- The spine ties the two ends of a filling machine's stand together, close to the floor.
- Datum: middle of the gap between the stand's two cross bars; y along the machine.
- Cross bars: inner faces at y ±515, each 25 mm high, with the underside 42 mm above the floor.
- At each end two steel angles, 20 mm high and 4 thick, lie on the spine's left and right sides, 50 mm apart. One M6 screw, 17 mm from the bar's face and at half the bar's height, passes through both angles and the spine.
- The machine's weight goes down through the posts. The worst load here is a person standing on the spine: 800 N at its middle.
- The posts next to it are sawn from a 25 x 50 mm box section with two screw ports, which is in stock.
- Wet-cleaned floor, 10 to 35 °C. One per machine, 300 a year.

A tie 1030 mm long between two bars should be light, yet someone will step on it. I saw it from the same 6063 extrusion as the posts, so no second section has to be bought, and anodise it.

The section lies flat, 50 mm wide and 25 high. It then fits between the angles and is exactly as high as the cross bars, so nothing hangs lower than they do.

With a wall of 1.5 mm the outer box alone has (50 · 25³ - 47 · 22³) / 12 = 23 400 mm⁴. A person at the middle gives 800 · 1030 / 4 = 206 N m, and so 110 MPa, which 6063-T6 bears without staying bent. The ribs round the screw ports add a little more.

The ends are cut square and butt against the bars, which sets the stand's length. The only machining is one 6.6 mm cross hole 17 mm from each end, where the bending moment is small.

CAD program (build123d, mm):

```python
"""Stand spine, drawn on end: z runs along the machine from one cross bar's inner face, x points up."""

from build123d import *

STAND_YS = (648, 1728)
BAR_W, BAR_T, BAR_PORTS = 50, 25, 30
ANGLE_HOLE = 17
UP = (0, 0, 1)
RIGHT = (1, 0, 0)
REAR = (0, 1, 0)
CUT = Mode.SUBTRACT


def on(x, y, z, way=UP, across=None):
    """A place whose z axis points along way and whose x axis along across."""
    return Location(Plane((x, y, z), across or (REAR if way[0] else RIGHT), way))


def boss(d, z0, z1, mode=Mode.ADD):
    with Locations((0, 0, (z0 + z1) / 2)):
        Cylinder(d / 2, abs(z1 - z0), mode=mode)


def drill(d, depth, *places):
    """Holes that go in against each place's z axis."""
    with Locations(*places):
        boss(d, -depth, 0, CUT)


def stand_profile(length):
    """A hollow aluminium section with two screw ports; it runs from z = 0, its width along y."""
    with BuildPart() as profile:
        with BuildSketch():
            RectangleRounded(BAR_T, BAR_W, 1.5)
            Rectangle(BAR_T - 3, BAR_W - 3, mode=CUT)
            with GridLocations(0, BAR_PORTS, 1, 2):
                Rectangle(BAR_T - 2, 1.5)
                Circle(5)
                Circle(2.5, mode=CUT)
        extrude(amount=length)
    return profile.part


length = STAND_YS[1] - STAND_YS[0] - BAR_W
with BuildPart() as spine:
    add(stand_profile(length))
    drill(6.6, BAR_W, *[on(0, BAR_W / 2, z, REAR) for z in (ANGLE_HOLE, length - ANGLE_HOLE)])

result = spine.part
```
